This cover closes a sealed wall sensor and hangs it on the wall. Datum: case centre on the cover's back, X right, Y up, Z outward.

The shell, 65 x 88.5 mm, meets it at Z 5.5. Its tongue, 1.2 wide and 0.85 high, runs inside four M2.5 x 8 screws (heads 5 x 2.1) at X ±22.7, Y ±36.7 and presses a gasket 1.5 wide and 3 high.

Wall screws, 2.9 mm with 5.5 mm heads, stand 75 apart and up to 1 mm out. Caps with oval skirts, 11.9 x 7.7 and 2.8 deep, press in over them.

Two cells, 18.5 across with cans from X -23.75 to 25.25, lie at Z 10.7, Y -18.5 and 1.5; stop them in a 1 m drop. A spring contact 7 wide at each end of each cell reaches back to Z 8.1, and the cell pushes it out past X ±27. A soft duct (X 8.5, underside Z 7, back Y -30.9) needs 0.2 mm of push outward and down. A gland nut at the bottom (X -8.5, Y -40.5 to -37) reaches Z 5.25. Upside-down fitting must be impossible. Pull: briefly 190 N outward at one wall screw. V-0, 20,000 a year.

PC-ABS V0 meets the rating in a grade rated at 0.75 mm, as below the rounded edge the wall thins to 1.17 mm outside the groove and to 0.78 mm outside the caps' wells, and the part is shaped to mould in two halves without a slide.

The gasket gets a groove 1.8 wide and 3 deep. Its inner wall rises to Z 10.5 and stiffens the cover between the screws. It is cut down to the rim only at the bottom, so an upside-down cover lands on the gland nut, 5.25 mm off, while the screws reach 4.8.

Each ear has a well of 11.8 x 7.6 mm for the cap. The slots below are 3.2 x 5, one level and one upright, which gives 1.05 mm of adjustment each way. At 190 N the screw head presses on 10 mm² with 19 MPa. Feet 0.3 mm high under the ears keep the wall from bending the cover.

Cradles hold the cells with 0.15 mm of play, and end stops stand 0.4 mm from the cans. The floor is 2 mm, thinned to 1.3 under each cell. A stepped horn presses the duct.

The model, in CadQuery:

```python
"""Rear cover."""

import math
import cadquery as cq

CASE_W = 65
CASE_H = 88.5
FOOT_H = 0.3  # only the ears touch the wall, so that its screws don't pull the cover off the seal
SIDE_R = 230
END_R = 170
CORNER_R = 15
DRAFT, INNER_DRAFT, RIB_DRAFT = 1.5, 1, 0.6
SEAM, SEAM_R = 5.5, 0.5
PORT_X, PORT_Z = 8.5, 12.5  # gland nut to the left, duct to the right
RIM = 2.8
FLOOR = 2
FLOOR_R = 0.4
RIB = 1.2
PORT_WALL_Y = -40.5  # the shell's flat inner face, on which the gland nut sits
SCREW_X, SCREW_Y, BOSS_R, NOOK_R = 22.7, 36.7, 4.8, 2
SCREW_HOLE, HEAD_HOLE, HEAD_SEAT = 2.9, 5.4, 2.3
TONGUE_W = 1.2
GROOVE_W, GROOVE_DEPTH, GROOVE_WALL = 1.8, 3, 2
LIP_Z, LIP_END, LIP_DRAFT = 10.5, -36.5, 3  # it is open at the bottom only: on a cover turned round it meets the locknut before the screws catch
WINDOW_W, WINDOW_Z = 8.4, 7.7  # where the contacts reach over it
EAR_SPAN, EAR_TIP_R, EAR_ROOT_R, EAR_ANGLE, HOLE_PITCH = 85.3, 10, 4, 34, 75
CAP_L = 13.4
CAP_W = 9.2
WELL_L, WELL_W, WELL_FLOOR, EAR_WALL = 11.8, 7.6, 2.2, 1.5
EAR_HOLE, EAR_SLOT = 3.2, 5  # one slot lies level and one upright, for holes drilled by hand
PRY_W, PRY_H = 3, 0.8  # a notch under each cap's rim
CELL_D = 18.5
CELL_L = 50.5
NUB_H = 1.5
CELL_Z, CELL_PLAY, BAY_Y, BAY_PITCH = 10.7, 0.15, -18.5, 20
BAYS = [BAY_Y, BAY_Y + BAY_PITCH]
DIVIDERS = [BAY_Y + (k - 0.5) * BAY_PITCH for k in range(3)]
CRADLE_X = 14
CRADLE_TOP = 6.5
STOP_Y, END_PLAY = 2, 0.4  # end stops take a knock before the contacts are overbent
SENSOR_Y = -33.6  # middle of the duct where the horn holds it
GLAND_AF = 13
LOCKNUT_H = 3.5
NUT_RELIEF = 0.6
DUCT_FLANGE = 11
DUCT_D = 5.4
DUCT_SQUEEZE = 0.2
DUCT_Z, HORN_T, HORN_Z, HORN_LEAD = PORT_Z - DUCT_FLANGE / 2, 2, 13, 1.2
CORNERS = [(sx * SCREW_X, sy * SCREW_Y) for sx in (-1, 1) for sy in (-1, 1)]
EARS = [(-HOLE_PITCH / 2, 0), (HOLE_PITCH / 2, 0)]
SIDE_X, END_Y = SIDE_R - CASE_W / 2, END_R - CASE_H / 2  # centres of the bowed flanks
SLANT = math.radians(EAR_ANGLE)


def around(quarter):
    """A whole plan from its first quadrant, given as arcs (x, y, radius) from the X axis to the Y axis."""
    half = quarter + [(-x, y, r) for x, y, r in quarter[-2::-1]]
    return half + [(x, -y, r) for x, y, r in half[-2:0:-1]]


def loop(plan, z, inset=0):
    """The smooth wire along the arcs of a plan; those with a negative radius are hollow."""
    circles = [(x, y, r - inset) for x, y, r in plan]
    normals = []  # where the wire leaves each arc
    for (x0, y0, r0), (x1, y1, r1) in zip(circles, circles[1:] + circles[:1]):
        reach = round((r1 - r0) / math.hypot(x1 - x0, y1 - y0), 12)
        normals.append(math.atan2(y1 - y0, x1 - x0) + math.acos(reach))
    arcs = []
    for i, (x, y, r) in enumerate(circles):
        first, last = normals[i - 1], normals[i]
        sweep = (last - first) % (2 * math.pi) if r > 0 else -((first - last) % (2 * math.pi))
        arcs.append([
            cq.Vector(x - r * math.cos(a), y - r * math.sin(a), z)
            for a in (first, first + sweep / 2, first + sweep)
        ])
    edges = []
    for arc, following in zip(arcs, arcs[1:] + arcs[:1]):
        edges.append(cq.Edge.makeThreePointArc(*arc))
        if (following[0] - arc[2]).Length > 1e-6:
            edges.append(cq.Edge.makeLine(arc[2], following[0]))
    return cq.Wire.assembleEdges(edges)


def drafted(plan, start, end, angle):
    """A prism of this plan from Z = start that narrows toward Z = end."""
    inset = abs(end - start) * math.tan(math.radians(angle))
    return cq.Workplane(obj=cq.Solid.makeLoft([loop(plan, start), loop(plan, end, inset)], True))


def seal_line(outward=0):
    """The inner edge of the shell's rim, which passes inside the four screws."""
    side, end = SIDE_R - RIM + outward, END_R - RIM + outward
    boss, nook = BOSS_R - outward, max(NOOK_R + outward, NOOK_R / 2)
    x, y = SCREW_X - boss - nook, SCREW_Y - boss - nook
    return around([
        (-SIDE_X, 0, side),
        (math.sqrt((side - nook) ** 2 - y**2) - SIDE_X, y, nook),
        (SCREW_X, SCREW_Y, -boss),
        (x, math.sqrt((end - nook) ** 2 - x**2) - END_Y, nook),
        (0, -END_Y, end),
    ])


def ear_edge(inset=0):
    """Distance of an ear's slanted edges from the middle of the case."""
    return (EAR_SPAN / 2 - EAR_TIP_R) * math.cos(SLANT) + EAR_TIP_R - inset


def ear_root(outward, inset):
    """The point this far outside the case's flank and this far inside the ear's edge."""
    along = ear_edge(inset) + SIDE_X * math.cos(SLANT)
    across = math.sqrt((SIDE_R + outward) ** 2 - along**2)
    return (
        along * math.cos(SLANT) + across * math.sin(SLANT) - SIDE_X,
        along * math.sin(SLANT) - across * math.cos(SLANT),
    )


def outline():
    """The case with both ears, which have round tips."""
    side, end, span = SIDE_R - CORNER_R, END_R - CORNER_R, math.hypot(SIDE_X, END_Y)
    along = (span**2 + side**2 - end**2) / (2 * span)
    across = math.sqrt(side**2 - along**2)
    corner_x = (along * SIDE_X + across * END_Y) / span - SIDE_X
    corner_y = (across * SIDE_X - along * END_Y) / span
    return around([
        (EAR_SPAN / 2 - EAR_TIP_R, 0, EAR_TIP_R),
        (*ear_root(EAR_ROOT_R, -EAR_ROOT_R), -EAR_ROOT_R),
        (-SIDE_X, 0, SIDE_R),
        (corner_x, corner_y, CORNER_R),
        (0, -END_Y, END_R),
    ])


def rear_pockets():
    """What is hollowed from the wall side: the screw heads' seats and the cores of the ears"""
    r = EAR_WALL / 2
    y = WELL_L / 2 + EAR_WALL + r
    core = [
        (math.sqrt((SIDE_R + r) ** 2 - y**2) - SIDE_X, y, r),
        ((ear_edge(EAR_WALL + r) - y * math.sin(SLANT)) / math.cos(SLANT), y, r),
        (*ear_root(r, EAR_WALL + r), r),
        (-SIDE_X, 0, -SIDE_R),
    ]
    pockets = drafted(core, 0, SEAM - FLOOR, INNER_DRAFT)
    pockets = pockets.mirror("YZ", union=True).mirror("XZ", union=True)
    for x, y in CORNERS:
        seat = cq.Solid.makeCone(HEAD_HOLE / 2 + 0.05, HEAD_HOLE / 2, HEAD_SEAT, cq.Vector(x, y, 0))
        pockets = pockets.union(cq.Workplane(obj=seat))
    return pockets


def lip():
    """The groove's inner wall, carried on above the seam"""
    wall = drafted(seal_line((TONGUE_W - GROOVE_W) / 2), SEAM, LIP_Z, LIP_DRAFT)
    for y, width, low in ((LIP_END - CASE_H / 2, CASE_H, SEAM), *[(bay, WINDOW_W, WINDOW_Z) for bay in BAYS]):
        slope = (LIP_Z - low) * math.tan(math.radians(INNER_DRAFT))
        wall = wall.cut(
            cq.Workplane("YZ")
            .polyline([
                (y - width / 2, LIP_Z),
                (y + width / 2, LIP_Z),
                (y + width / 2 - slope, low),
                (y - width / 2 + slope, low),
            ])
            .close()
            .extrude(CASE_W, both=True)
        )
    return wall


def horn():
    """A stepped rib under and behind the sensor duct"""
    front, back = SENSOR_Y - DUCT_D / 2, SENSOR_Y + DUCT_D / 2 - DUCT_SQUEEZE
    step = DUCT_Z + DUCT_SQUEEZE
    rib = (
        cq.Workplane("XY", origin=(PORT_X, (front + back + HORN_T) / 2, FLOOR))
        .rect(RIB + 0.3, back + HORN_T - front)
        .extrude(HORN_Z - FLOOR, taper=RIB_DRAFT)
    )
    duct = (
        cq.Workplane("YZ")
        .polyline([
            (front, step),
            (back - 0.05, step),
            (back, HORN_Z - 2 * HORN_LEAD),
            (back + HORN_LEAD, HORN_Z),
            (front, HORN_Z),
        ])
        .close()
        .extrude(CASE_W)
    )
    return rib.cut(duct)


cover = drafted(outline(), 0, SEAM, DRAFT).faces(">Z").edges().fillet(SEAM_R)

# a groove along the middle of the tongue
groove = cq.Solid.extrudeLinear(
    loop(seal_line((TONGUE_W + GROOVE_W) / 2), SEAM),
    [loop(seal_line((TONGUE_W - GROOVE_W) / 2), SEAM)],
    cq.Vector(0, 0, -GROOVE_DEPTH),
)
cover = cover.cut(cq.Workplane(obj=groove)).union(lip())
cover = cover.cut(drafted(seal_line((TONGUE_W - GROOVE_W) / 2 - GROOVE_WALL), LIP_Z, FLOOR, RIB_DRAFT))
cover = cover.faces("|Z").faces(">Z[1]").edges().fillet(FLOOR_R)
cover = cover.cut(
    cq.Workplane("XY", origin=(-PORT_X, PORT_WALL_Y - GROOVE_W / 2, SEAM - NUT_RELIEF))
    .box(GLAND_AF / 2, LOCKNUT_H, NUT_RELIEF, centered=(True, False, False))
)

# cradles of the cells
cover = cover.union(
    cq.Workplane("XY", origin=(0, 0, FLOOR))
    .pushPoints([(s * CRADLE_X, DIVIDERS[1]) for s in (-1, 1)])
    .rect(RIB + 0.2, 2 * BAY_PITCH)
    .extrude(CRADLE_TOP - FLOOR, taper=INNER_DRAFT)
)

# end stops of the cells, rooted in the groove's inner wall
stop_in, stop_out = CELL_L / 2 - NUB_H, CASE_W / 2 - RIM - GROOVE_WALL
cover = cover.union(
    cq.Workplane("XY", origin=(0, 0, FLOOR))
    .pushPoints([(s * (stop_in + stop_out) / 2, bay + y) for s in (-1, 1) for bay in BAYS for y in (-STOP_Y, STOP_Y)])
    .rect(stop_out - stop_in, RIB + 0.2)
    .extrude(SEAM - FLOOR, taper=INNER_DRAFT)
)
cell_room = CELL_L - NUB_H + 2 * END_PLAY
cover = cover.cut(
    cq.Workplane("YZ", origin=((NUB_H - cell_room) / 2, 0, 0))
    .pushPoints([(y, CELL_Z) for y in BAYS])
    .circle(CELL_D / 2 + CELL_PLAY)
    .extrude(cell_room)
)

# wells for the wall screws and their caps
cover = cover.cut(
    cq.Workplane("XY", origin=(0, 0, WELL_FLOOR))
    .pushPoints(EARS)
    .slot2D(WELL_L, WELL_W, 90)
    .extrude(SEAM)
)
cover = cover.cut(
    cq.Workplane("XY", origin=(0, 0, SEAM))
    .pushPoints([(s * EAR_SPAN / 2, 0) for s in (-1, 1)])
    .box(WELL_W, PRY_W, 2 * PRY_H)
)
cover = cover.union(horn()).cut(rear_pockets())
cover = cover.union(cq.Workplane("XY").pushPoints(EARS).slot2D(CAP_L, CAP_W, 90).extrude(-FOOT_H))
for (x, y), turn in zip(EARS, (90, 0)):
    cover = cover.cut(
        cq.Workplane("XY", origin=(x, y, -FOOT_H)).slot2D(EAR_SLOT, EAR_HOLE, turn).extrude(SEAM)
    )
cover = cover.cut(cq.Workplane("XY").pushPoints(CORNERS).circle(SCREW_HOLE / 2).extrude(LIP_Z))

result = cover
```
